The armature of a two-pole motor needs a body that holds its coils and leads the magnets' flux through them.

- Two magnet arcs surround it, each covering 125°, with a bore of 93.5 mm. The air gap is 0.75 mm.
- Each pole gives 2.3 mWb, and the field reverses 60 times a second at 1800 rpm.
- The shaft's seat is knurled, 23.05 mm in diameter and 50 mm long, ending at a 24.4 mm collar. There is no key.
- Torque to the shaft: up to 13.2 N m, at the 120 A to which the supply is limited.
- Winding: 30 coils of five turns, in 1.8 mm wire, laid by machine. Copper should fill less than half of each lined slot.
- Paper 0.25 mm thick lines each slot, and a 1 mm wedge closes it.
- The motor should turn smoothly at low speed.
- 12,000 a year.

Solid iron would heat up in a field that keeps reversing, so the core is a stack of 0.5 mm electrical steel, stamped and interlocked in the die. It is 92 mm in diameter and 50 mm long.

There are 15 slots. An odd number means that the teeth don't all meet the magnets' tips together, which evens out the pull. Each slot takes 20 wires, 51 mm² of copper in about 128 mm² of lined room, or 40 %.

The teeth have parallel sides, 6 mm apart, so flux density is even along them. A pole covers 5.2 teeth: 2.3 mWb / (5.2 x 6 x 50 mm²) = 1.5 T. Teeth of 4 mm would need 2.2 T and saturate.

Slot mouths are 3 mm wide and let the 1.8 mm wire through. The tips beside them are 2.5 mm thick at the mouth and 2.1 mm where they join the tooth, and hold the wedges in.

The 23 mm bore is 0.05 mm under the shaft's seat, and this press fit passes the torque.

The part in CadQuery (millimetres):

```python
"""Core."""

from math import cos, radians, sin
import cadquery as cq

CORE_D = 92
CORE_L = 50
CORE_BORE = 23
SLOTS, TOOTH_W, SLOT_ROOT, SLOT_TOP, SLOT_MOUTH = 15, 6, 29, 43.5, 3


def slot_section(inset, top):
    """An armature slot on the x axis, between teeth with parallel sides."""
    half = radians(180 / SLOTS)
    root = SLOT_ROOT * sin(half) - TOOTH_W / 2 - inset
    x, y, wide = SLOT_ROOT - root * sin(half), root * cos(half), (root + (top - SLOT_ROOT) * sin(half)) / cos(half)
    return (
        cq.Workplane("XY")
        .moveTo(x, -y)
        .lineTo(top, -wide)
        .lineTo(top, wide)
        .lineTo(x, y)
        .threePointArc((SLOT_ROOT - root, 0), (x, -y))
        .close()
    )


diameter = CORE_D
bore = CORE_BORE
length = CORE_L

stack = cq.Workplane("XY").circle(diameter / 2).circle(bore / 2).extrude(length / 2, both=True)

mouth = cq.Workplane("XY").center(SLOT_TOP, 0).rect(8, SLOT_MOUTH).extrude(length / 2, both=True)
slot = slot_section(0, SLOT_TOP).extrude(length / 2, both=True).union(mouth)

for i in range(SLOTS):
    stack = stack.cut(slot.rotate((0, 0, 0), (0, 0, 1), i * 360 / SLOTS))

result = stack
```
